- Job: top of a welded cart frame; a robot arm stands on it.
- Datum: arm axis, x forward, y sideways.
- Arm foot: 126 mm across, four M8 bolts from below on a 110 mm circle at 45°, two 5 mm pins on the same circle at 0° and 180°. The arm's cables come down its middle and need a way 50 mm wide.
- Posts welded below: 40 mm square, at x −300 and −75, y ±57. A 40 mm cross beam is welded on top at x −300.
- Four pillars stand on top at x −240 and −110, y ±45, each held by an M5 screw from below.
- A half-round cover surrounds the front: inner radius 86 mm about x −11, y 0.
- Load: 310 N m in any direction, at which the shoulder's brake slips if the power fails during a move, plus 26 kg on the arm axis. The still, level arm asks for 131 N m.
- 200 a year.

The arm stands in front of the posts, so the plate works as a short bracket. Over the front posts it carries 310 + 26 × 9.81 × 0.075 = 329 N m, which fades toward the rear ones. At x −110, beside the window and the pillar holes, 329 × 190 / 225 = 278 N m meet 91 mm of 12 mm steel: about 127 MPa, just over half the 235 MPa at which S235 yields. The still, level arm makes about 58 MPa there, low, which is what I want under a long arm.

Mild steel is laser-cut, then drilled and reamed in a jig, because the two pins locate the arm and need better than a cut edge.

The sides run flush with the posts at y ±77. The back ends 8 mm behind posts and beam for the weld. The front ends at x 68 with corners of 72 mm, which keeps it about 5 mm inside the round cover.

A 60 mm hole passes the cables. A window of 150 × 56 mm lies between the posts.

CAD program (CadQuery, mm):

```python
"""Arm plate."""

import cadquery as cq

ARM_PLATE_T = 12
TUBE = 40
POST_X, POST_Y = (-300, -75), 57
FRAME_HALF = POST_Y + TUBE / 2
FRAME_MID = sum(POST_X) / 2
PILLAR_X = (-240, -110)
PILLAR_Y = 45
FOOT_D = 126
FOOT_PCD = 110

CLEAR = {5: 5.5, 8: 9}

PILLARS = [(x, side * PILLAR_Y) for x in PILLAR_X for side in (-1, 1)]

back, front, half = POST_X[0] - TUBE / 2 - 8, FOOT_D / 2 + 5, FRAME_HALF

plate = (
    cq.Workplane("XY")
    .box(front - back, 2 * half, ARM_PLATE_T, centered=(True, True, False))
    .translate(((front + back) / 2, 0, 0))
    .edges("|Z and <X")
    .fillet(6)
    .edges("|Z and >X")
    .fillet(72)
)

window = (
    cq.Workplane("XY")
    .box(150, 56, ARM_PLATE_T, centered=(True, True, False))
    .edges("|Z")
    .fillet(15)
    .translate((FRAME_MID + 10, 0, 0))
)
plate = plate.cut(window)

# the arm's cable
plate = plate.faces(">Z").workplane(origin=(0, 0, 0)).hole(2 * 30)

# The foot's face: four M8 and two pins on 110.
plate = (
    plate.faces(">Z")
    .workplane(origin=(0, 0, 0))
    .polarArray(FOOT_PCD / 2, 45, 360, 4)
    .hole(CLEAR[8])
    .faces(">Z")
    .workplane(origin=(0, 0, 0))
    .polarArray(FOOT_PCD / 2, 0, 360, 2)
    .hole(5)
)

plate = plate.faces(">Z").workplane(origin=(0, 0, 0)).pushPoints(PILLARS).hole(CLEAR[5])

result = plate
```
